- One design for both sides of a camera fork that rotates in sewers. It covers a belt drive on one side and a cable plug on the other.
- Datum: the pan axis, and the fork arm's flat outer face, which lies 41 mm from the fork's rotation axis.
- The arm is 60 mm high, and runs from 30 mm ahead of the pan axis to 102 mm behind.
- It has six M3 threads for the cover, 23.5 mm either side of the centreline: 20 mm ahead of the pan axis, and 30 and 80 mm behind.
- Under the cover: a pulley 28 mm across on the pan axis, a small one 79 mm behind, and a belt tensioner. They stand up to 7.4 mm high and stay, with the belt, within 14.2 mm of the centreline.
- The camera's front face stands 35 mm ahead of the pan axis, between the arms.
- The fork's rear is round, radius 51 mm about the rotation axis.
- Hits pipe walls and debris; 1 bar inside.
- 200 a year.

This part takes the knocks meant for the camera, so it is stainless 304 rather than aluminium. Its outside is part of a cylinder of 52 mm radius about the rotation axis, 1 mm outside the fork's rear, so the fork's own edges don't catch as it turns. The front end curves out to 46 mm ahead of the pan axis, 11 mm beyond the camera's face.

The room inside is 30 mm wide and 7.6 mm deep, 0.2 mm over the tallest piece. Under the dome this leaves 3.4 mm of metal in the middle, but only 1.1 mm along the room's edges, its thinnest place.

An O-ring groove surrounds the room. Six M3 button-head screws outside it carry about 370 N at 1 bar, 62 N each, with their heads sunk in the dome.

It is symmetrical about its centreline, so one piece fits both sides. It is domed with a ball mill, pocketed from behind and polished.

CAD program (build123d, mm):

```python
"""Guard. The origin is where the pan axis crosses the fork's rotation axis; x points outward, with the arm's face at x = 41, and y to the rear."""

from build123d import *

X, Y, Z = Vector(1, 0, 0), Vector(0, 1, 0), Vector(0, 0, 1)
CUT = Mode.SUBTRACT
CLEAR = {2: 2.4, 2.5: 2.9, 3: 3.4, 4: 4.5, 5: 5.5, 6: 6.6, 8: 9}
CAP_HEAD = {2: 3.8, 2.5: 4.5, 3: 5.5, 4: 7, 5: 8.5, 6: 10}
GROOVE_W = 2.4
GROOVE_H = 1.35
AXLE_PITCH = 145
AXLES = {"front": 0, "middle": AXLE_PITCH, "rear": 2 * AXLE_PITCH}
BAY = 33
BAY_R = 8.5
BAY_FRONT = -10
BAY_REAR = 375
GEAR_ROOM = 20.3
HUMP_ROOM = (-26, 26, 261, 376, 6.5)
TRAIN_MODULE = 1.25
TRAIN_TEETH = 29
TRANSFER_TEETH = 23
PINION_TEETH = 17
TRANSFER_Y = AXLES["rear"] + TRAIN_MODULE * (TRAIN_TEETH + TRANSFER_TEETH) / 2
PINION_Y = TRANSFER_Y + TRAIN_MODULE * (TRANSFER_TEETH + PINION_TEETH) / 2
HOUSING_ROOM = (-28, 28, 279.8, 386, 6.5)
SENSOR = (-91, 91, 144, 424, 28)
SENSOR_WALL = 15
FORK_GAP = 34
ARM_T = 7
ARM_H = 30
BASE_Y = (61, 102)
ARM_FACE = FORK_GAP + ARM_T
MOTOR_ROOM = (68, 96, -13, 13, 6.5)
BELT_ROOM, BELT_ROOM_X = (-15.5, 91, -15, 15, 14.5), 48.6
GUARD_R, GUARD_BROW, GUARD_TIP, GUARD_SEAT = 52, -29, -46, 43.3
GUARD_SCREWS = [(y, s * 23.5) for y in (-20, 30, 80) for s in (1, -1)]
ZOOM_ROOM = (-22, 22, -17, 17, 6.5)


def at(origin, z=Z, x=None):
    return Location(Plane(origin=origin, x_dir=x, z_dir=z))


def on_x(x, points):
    return [(x, y, z) for y, z in points]


def rect(u0, u1, v0, v1, r=0):
    return [(u0, v0, r), (u1, v0, r), (u1, v1, r), (u0, v1, r)]


def grown(box, by):
    u0, u1, v0, v1, r = box
    return u0 - by, u1 + by, v0 - by, v1 + by, r + by


def outline(plane, corners):
    """A polygon; a third number rounds that corner."""
    with BuildSketch(plane) as sketch:
        Polygon(*[tuple(c[:2]) for c in corners], align=None)
        for u, v, r in (c for c in corners if len(c) > 2 and c[2]):
            fillet(sketch.vertices().sort_by_distance((u, v, 0))[0], r)
    return sketch.sketch


def across(way, level):
    """The sketch plane across an axis: (y, z), (x, z) or (x, y)."""
    return Plane(origin=way * level, x_dir=Y if way == X else X, z_dir=-Y if way == Y else way)


def prism(way, start, end, corners, mode=Mode.ADD):
    extrude(outline(across(way, start), corners), end - start, dir=way, mode=mode)


def rods(points, way, d, length, mode=Mode.ADD):
    with Locations(*[at(p, way) for p in points]):
        Cylinder(d / 2, length, align=(Align.CENTER, Align.CENTER, Align.MIN), mode=mode)


def holes(points, way, d, depth):
    rods(points, way, d, depth, CUT)


def counterbored(points, way, m, sunk, through, d=None):
    holes(points, way, CLEAR[m], through)
    holes(points, way, d or CAP_HEAD[m] + 1, sunk)


def seal_groove(way, face, into, path):
    """An O-ring's groove along a rounded rectangle; into is +1 or -1 along the axis."""
    plane = across(way, face)
    band = outline(plane, rect(*grown(path, GROOVE_W / 2))) - outline(plane, rect(*grown(path, -GROOVE_W / 2)))
    extrude(band, GROOVE_H, dir=way * into, mode=CUT)


GEAR_POCKET = (-GEAR_ROOM, PINION_Y + 14, -GEAR_ROOM, GEAR_ROOM, GEAR_ROOM - 0.5)
SENSOR_ROOM = grown(SENSOR, -SENSOR_WALL)
SEAL_PATHS = {"Side cover": grown(GEAR_POCKET, 3), "Rear housing": grown(HUMP_ROOM, 2.4), "Lift cover": grown(HOUSING_ROOM, 2.4), "Sensor": grown(SENSOR_ROOM, 3),
              "Fork arm": grown(MOTOR_ROOM, 2.5), "Guard": grown(BELT_ROOM, 2.7), "Face plate": grown(ZOOM_ROOM, 2.3), "Belly": grown((-BAY, BAY, BAY_FRONT, BAY_REAR, BAY_R), 2.2)}

with BuildPart() as part:
    with BuildSketch(Plane.XY):
        with BuildLine():
            Polyline((GUARD_R, GUARD_BROW), (GUARD_R, BASE_Y[1]), (0, BASE_Y[1]), (0, GUARD_TIP - 1), (42.5, GUARD_TIP - 1))
            ThreePointArc((42.5, GUARD_TIP - 1), (48.4, -38), (GUARD_R, GUARD_BROW))
        make_face()
    revolve(axis=Axis.Y)
    with BuildSketch(Plane.YZ.offset(ARM_FACE)):
        with BuildLine():
            Polyline((GUARD_BROW + 1, ARM_H), (BASE_Y[1], ARM_H), (BASE_Y[1], -ARM_H), (GUARD_BROW + 1, -ARM_H))
            ThreePointArc((GUARD_BROW + 1, -ARM_H), (GUARD_TIP, 0), (GUARD_BROW + 1, ARM_H))
        make_face()
    extrude(amount=GUARD_R, mode=Mode.INTERSECT)
    prism(X, ARM_FACE, BELT_ROOM_X, rect(*BELT_ROOM), CUT)
    seal_groove(X, ARM_FACE, 1, SEAL_PATHS["Guard"])
    counterbored(on_x(GUARD_R, GUARD_SCREWS), -X, 3, GUARD_R - GUARD_SEAT, GUARD_R - ARM_FACE)

result = part.part
```
